- A driven tyre for a robot vacuum that crosses hard floors, rugs and sills.
- Datum: the hub's flat face; distances run across the wheel.
- Hub, in ABS:
  - flange 66.6 mm across, from 0 to 1.7 mm;
  - rim 62.4 mm across, from 1.7 to 15.5 mm;
  - lip 64.6 mm across, from 15.5 to 17.0 mm, over which the tyre is fitted;
  - two opposite keys along the rim, 2.2 mm wide and 0.9 mm high.
- Diameter on the rim: 72 mm, since the robot measures its way by it.
- Room: a guard at 37.8 mm radius, and a wall at 18.9 mm.
- Load 8 to 14 N; 0.35 N m when it slips, in both directions.
- Dust, hair, some damp.
- 200,000 a year, no glue.

Natural rubber grips smooth floors and stretches enough to go over the lip. The bore is moulded at 61.4 mm, 1 mm under the rim. That leaves 1.6% of stretch in use and needs 5.2% at the lip. Stretching also enlarges the tread, so it is moulded at 71.1 mm to measure 72 mm on the rim.

Steps in the bore take the flange and the lip, which hold the tyre sideways. Slip torque is 350 / 31.2 = 11 N at the rim; two grooves over the keys stop creep without glue.

For sills there are two rows of 20 lugs, up to 1.9 mm high. The rows are staggered by half a pitch, so one row has a lug where the other has a gap. A 0.8 mm rib between them gives the mould its parting line. The tread is 16.5 mm wide and crowned by 0.6 mm. Between the lugs 3 mm of rubber remains over the rim, but only 0.9 mm over the flange, its thinnest place.

The part in FreeCAD (millimetres):

```python
"""Tyre. It is moulded small, stretched over the rim's lip, and has its full diameter on the rim. It is drawn as moulded"""

import math
import FreeCAD as App
import Part
from FreeCAD import Vector

TYRE_D, TYRE_Y, TYRE_CROWN, TYRE_STRETCH = 72, (-1.5, 15), 0.6, 1        # the diameter holds on the rim
LUGS = 20
LUG_DEPTH = 1.9
LUG_GAP = (4.9, 5.9)
TREAD_RIB = 0.8
HUB_FACE_Y, HUB_FACE_D, HUB_DISC, RIM_D = 15.3, 66.6, 1.7, 62.4
RIM_LIP_D = 64.6
RIM_LIP_T = 1.5
TYRE_KEYS = 2
TYRE_KEY_D = 2.2
RIM_END = HUB_FACE_Y - TYRE_Y[0] + 0.2

z0, z1 = HUB_FACE_Y - TYRE_Y[1], HUB_FACE_Y - TYRE_Y[0]
middle, top, bore = (z0 + z1) / 2, (TYRE_D - TYRE_STRETCH * RIM_D / TYRE_D) / 2, (RIM_D - TYRE_STRETCH) / 2
floor, recess, rebate, seat_end = top - LUG_DEPTH, (HUB_FACE_D - TYRE_STRETCH) / 2, (RIM_LIP_D - TYRE_STRETCH) / 2, RIM_END - RIM_LIP_T


def opposite(p):
    """The same point of the section on the other side of the tyre's middle."""
    return Vector(p.x, p.y, z0 + z1 - p.z)


# The crown's arc runs into both side faces through a rounded shoulder
shoulder = 0.5
crown_radius = (TYRE_CROWN ** 2 + (middle - z0) ** 2) / (2 * TYRE_CROWN)
crown_centre = Vector(top - crown_radius, 0, middle)
reach = math.sqrt((crown_radius - shoulder) ** 2 - (middle - z0 - shoulder) ** 2)
centre = Vector(crown_centre.x + reach, 0, z0 + shoulder)
outward = (centre - crown_centre).normalize()
side = Vector(centre.x, 0, z0)
bend = centre + (outward + Vector(0, 0, -1)).normalize() * shoulder
crown = centre + outward * shoulder

edges = [
    Part.Arc(side, bend, crown).toShape(),
    Part.Arc(crown, Vector(top, 0, middle), opposite(crown)).toShape(),
    Part.Arc(opposite(crown), opposite(bend), opposite(side)).toShape(),
]
edges += Part.makePolygon([
    opposite(side), Vector(rebate, 0, z1), Vector(rebate, 0, seat_end), Vector(bore, 0, seat_end),
    Vector(bore, 0, HUB_DISC), Vector(recess, 0, HUB_DISC), Vector(recess, 0, z0), side,
]).Edges
section = Part.Face(Part.Wire(edges))
tyre = section.revolve(Vector(0, 0, 0), Vector(0, 0, 1), 360)

# Two rows of gaps, half a pitch apart, leave the lugs
gaps = []
for way, start in ((-1, 0), (1, 180 / LUGS)):
    z = middle + way * TREAD_RIB / 2
    corners = [
        Vector(floor, -LUG_GAP[0] / 2, z), Vector(top + 0.5, -LUG_GAP[1] / 2, z),
        Vector(top + 0.5, LUG_GAP[1] / 2, z), Vector(floor, LUG_GAP[0] / 2, z),
    ]
    gap = Part.Face(Part.makePolygon(corners + corners[:1])).extrude(Vector(0, 0, way * (z1 - z0)))
    gap = gap.makeFillet(0.4, [e for e in gap.Edges
                               if abs(e.CenterOfMass.x - floor) < 0.01 and e.BoundBox.ZLength > 1])
    for k in range(LUGS):
        gaps.append(gap.rotated(Vector(0, 0, 0), Vector(0, 0, 1), start + k * 360 / LUGS))
tyre = tyre.cut(gaps)

key = Part.makeCylinder(TYRE_KEY_D / 2, seat_end - HUB_DISC, Vector(bore - 0.2, 0, HUB_DISC))
tyre = tyre.cut([key.rotated(Vector(0, 0, 0), Vector(0, 0, 1), k * 360 / TYRE_KEYS) for k in range(TYRE_KEYS)])

result = tyre
Part.show(result)
```
